We need the front end piece of a servo motor. It bolts the motor to a machine and carries the front bearing and shaft seal. Datum is the mounting face, distances rearward.

- Machine, pilot and bolt circle as IEC FF165: 140 mm square, pilot 130 j6 standing 3.5 forward, four 11 mm holes on a 165 circle, on the diagonals. Hubs up to 100 across reach the datum plane.
- Bearing 30 × 62 × 16, front face at 13. A 1.5 mm circlip on the shaft, then a 30 × 47 × 7 seal, lie ahead of it.
- Retaining plate behind the bearing: 82 outside, M4 screws on a 71 circle, diagonal.
- Motor body: face at 11, bore 106, diagonal M5 threads on a 116 circle, 4 mm dowel on a 126 circle at 55°, standing 3.5 out.

Loads are 860 N radial, 270 N axial and 31.5 N m. Oil in front and water jets outside must stay out. 1,000 a year.

The bearing, seal, pilot and body spigot must share one axis, so this is a turned piece: 6061-T6, sawn from square bar, turned from both sides and then milled.

- The front is recessed 3 mm, so hubs run clear.
- The M5 heads sink into 9.5 mm recesses with floors 7.5 mm behind the datum. That leaves 3.5 mm of metal under them, room for a sealing washer, and 2.25 mm of pilot ring outside them.
- The bearing sits in a 62.02 mm bore against a 3.5 mm wide shoulder. The hub ends at 28.8 mm, 0.2 mm short of the ring's rear face, so the plate clamps the ring and not the hub.
- The seal stops on a 1.2 mm lip, and the circlip turns in the 55 mm bore behind it.
- A spigot 6.5 mm long enters the body with an O-ring groove.
- Six pockets lighten the metal between hub and spigot; ribs stay between them.

The part in FreeCAD (millimetres):

```python
"""Flange."""

import math
import FreeCAD as App
import Part
from FreeCAD import Vector

EDGE = 0.3  # break on outside edges
LEAD = 0.5  # lead-in of bores and spigots
CORNERS = (45, 135, 225, 315)
PITCH = {2.5: 0.45, 3: 0.5, 4: 0.7, 5: 0.8, 8: 1.25}
CLEAR = {4: 4.5, 5: 5.5}
REAM_STOCK = (0.2, 0.6)  # a reamed hole is drilled so much smaller, and so much deeper
SPIGOT_PLAY = 0.08
SPIGOT_L = 6.5
CORD_DEPTH, CORD_WIDE, CORD_LAND = 1.5, 2.7, 1.3  # groove for an O-ring of 2 mm cord: depth from the body's bore, width, and the land at the spigot's root
FLANGE_W, FLANGE_D, FLANGE_T = 140, 185, 11
BOLT_CIRCLE, BOLT_HOLE, BOLT_CHAMFER = 165, 11, 0.8
PILOT_D, PILOT_H = 130, 3.5  # j6
RECESS_D, RECESS_AT = 122, 3
SEAL_OD = 47
SEAL_DEEP, SEAL_STOP_D, SEAL_STOP_L = 7.3, 43, 1.2
FRONT_BEARING = (30, 62, 16)  # 6206
FRONT_BEARING_AT, FRONT_ABUTMENT_D = 13, 55
SEAT_PLAY = 0.02  # H7 bearing seats
HUB_D, NIP = 82, 0.2  # the hub ends NIP short of the ring that the plate clamps; the ring may be 0.12 narrow
POCKETS, POCKET_R, POCKET_W, POCKET_ARC, POCKET_AT = 6, 45.5, 8, 40, 8  # with ribs between them
CLAMP_CIRCLE = 71
CLAMP_TAP = (4, 9, 11.5)  # thread, its depth, drilled depth
TIE_CIRCLE = 126
FRONT_CIRCLE = 116  # the flange's screws lie inside the pilot, which stays whole all round
FRONT_CBORE = (9.5, 7.5)  # diameter, floor behind the mounting face
DOWEL = 4
DOWEL_ANGLE = 55
DOWEL_SLIP = 0.1
DOWEL_ROOM = 4
FRONT_BORE = 106
SEAL_STOP_AT = RECESS_AT + SEAL_DEEP
CLAMP_AT = FRONT_BEARING_AT + FRONT_BEARING[2]
HUB_AT = CLAMP_AT - NIP
Z = Vector(0, 0, 1)


def polar(radius, angle, z=0):
    return Vector(radius * math.cos(math.radians(angle)), radius * math.sin(math.radians(angle)), z)


def on_circle(diameter, angles, z=0):
    return [polar(diameter / 2, a, z) for a in angles]


def outline(width, diameter, thickness):
    """A square whose corners lie on a circle."""
    square = Part.makeBox(width, width, thickness, Vector(-width / 2, -width / 2, 0))
    return square.common(Part.makeCylinder(diameter / 2, thickness)).Solids[0]


def half_section(points):
    """Half section of a turned piece, from (diameter, z)."""
    corners = [Vector(d / 2, 0, z) for d, z in points]
    return Part.Face(Part.makePolygon(corners + corners[:1]))


def drilled_down(d, depth):
    return Part.makeCylinder(d / 2, depth, Vector(0, 0, -depth))


def tapped(size):
    """What a drill and a tap take out, from z = 0 down."""
    d, thread, drilled = size
    return drilled_down(d, thread).fuse(drilled_down(d - PITCH[d], drilled))


def reamed(d, depth):
    """What a drill and a reamer take out, from z = 0 down."""
    return drilled_down(d, depth).fuse(drilled_down(d - REAM_STOCK[0], depth + REAM_STOCK[1]))


def slot_arc(radius, arc, width, z):
    """Face of a round-ended slot along an arc that is centred on +x."""
    a, r = arc / 2, width / 2
    inner, outer = radius - r, radius + r
    end_tip = polar(radius, a, z) + polar(r, a + 90)
    start_tip = polar(radius, -a, z) + polar(r, -a - 90)
    arcs = [
        Part.Arc(polar(outer, -a, z), polar(outer, 0, z), polar(outer, a, z)),
        Part.Arc(polar(outer, a, z), end_tip, polar(inner, a, z)),
        Part.Arc(polar(inner, a, z), polar(inner, 0, z), polar(inner, -a, z)),
        Part.Arc(polar(inner, -a, z), start_tip, polar(outer, -a, z))]
    return Part.Face(Part.Wire([c.toShape() for c in arcs]))


def spigot(bore, root, length):
    """Section of a spigot with O-ring groove and lead-in, from its root to its tip."""
    way, d, floor = math.copysign(1, length), bore - SPIGOT_PLAY, bore - 2 * CORD_DEPTH
    near, far = root + way * CORD_LAND, root + way * (CORD_LAND + CORD_WIDE)
    return [(d, root), (d, near), (floor, near), (floor, far), (d, far), (d, root + length - way * LEAD), (d - 2 * LEAD, root + length)]


FRONT_SEAT_D = FRONT_BEARING[1] + SEAT_PLAY
FLANGE_FRONT = [  # from the seal bore out to the mounting face
    (SEAL_OD, SEAL_STOP_AT), (SEAL_OD, RECESS_AT + 1), (SEAL_OD + 0.6, RECESS_AT),
    (RECESS_D - 2, RECESS_AT), (RECESS_D, RECESS_AT - 1), (RECESS_D, -PILOT_H),
    (PILOT_D - 2 * LEAD, -PILOT_H), (PILOT_D, LEAD - PILOT_H), (PILOT_D, 0)]
FLANGE_HUB = [(HUB_D - 2 * LEAD, HUB_AT), (HUB_D, HUB_AT - LEAD), (HUB_D, FLANGE_T + SPIGOT_L)]
FLANGE_BORE = [  # from the hub's end in to the seal's stop
    (FRONT_SEAT_D + 2 * LEAD, HUB_AT), (FRONT_SEAT_D, HUB_AT - LEAD), (FRONT_SEAT_D, FRONT_BEARING_AT),
    (FRONT_ABUTMENT_D, FRONT_BEARING_AT), (FRONT_ABUTMENT_D, SEAL_STOP_AT + SEAL_STOP_L),
    (SEAL_STOP_D, SEAL_STOP_AT + SEAL_STOP_L), (SEAL_STOP_D, SEAL_STOP_AT)]

flange = outline(FLANGE_W, FLANGE_D, FLANGE_T)
rims = [e for e in flange.Edges if abs(e.CenterOfMass.z - FLANGE_T / 2) > 1]
flange = flange.makeChamfer(EDGE, rims)
flange = flange.cut(Part.makeCylinder(RECESS_D / 2 + 2, FLANGE_T))
middle = [*FLANGE_FRONT, (PILOT_D, FLANGE_T), *spigot(FRONT_BORE, FLANGE_T, SPIGOT_L), *FLANGE_HUB[::-1], *FLANGE_BORE]
turned = half_section(middle).revolve(Vector(0, 0, 0), Z, 360)  # pilot, spigot, hub and seats
flange = flange.fuse(turned).removeSplitter()

pocket = slot_arc(POCKET_R, POCKET_ARC, POCKET_W, POCKET_AT).extrude(Vector(0, 0, HUB_AT))
cuts = [pocket.rotated(Vector(0, 0, 0), Z, i * 360 / POCKETS) for i in range(POCKETS)]

bolt_rim = BOLT_HOLE + 2 * BOLT_CHAMFER
bolt_hole = half_section([
    (0, 0), (bolt_rim, 0), (BOLT_HOLE, BOLT_CHAMFER),
    (BOLT_HOLE, FLANGE_T - BOLT_CHAMFER), (bolt_rim, FLANGE_T), (0, FLANGE_T)]).revolve(Vector(0, 0, 0), Z, 360)
cuts += [bolt_hole.translated(p) for p in on_circle(BOLT_CIRCLE, CORNERS)]

screw_hole = Part.makeCylinder(CLEAR[5] / 2, PILOT_H + FLANGE_T).fuse(
    Part.makeCylinder(FRONT_CBORE[0] / 2, FRONT_CBORE[1] + PILOT_H))
cuts += [screw_hole.translated(p) for p in on_circle(FRONT_CIRCLE, CORNERS, -PILOT_H)]

clamp_hole = tapped(CLAMP_TAP)
cuts += [clamp_hole.translated(p) for p in on_circle(CLAMP_CIRCLE, CORNERS, HUB_AT)]

cuts.append(reamed(DOWEL + DOWEL_SLIP, DOWEL_ROOM).translated(polar(TIE_CIRCLE / 2, DOWEL_ANGLE, FLANGE_T)))

for tool in cuts:
    flange = flange.cut(tool)

result = flange.removeSplitter()
Part.show(result)
```
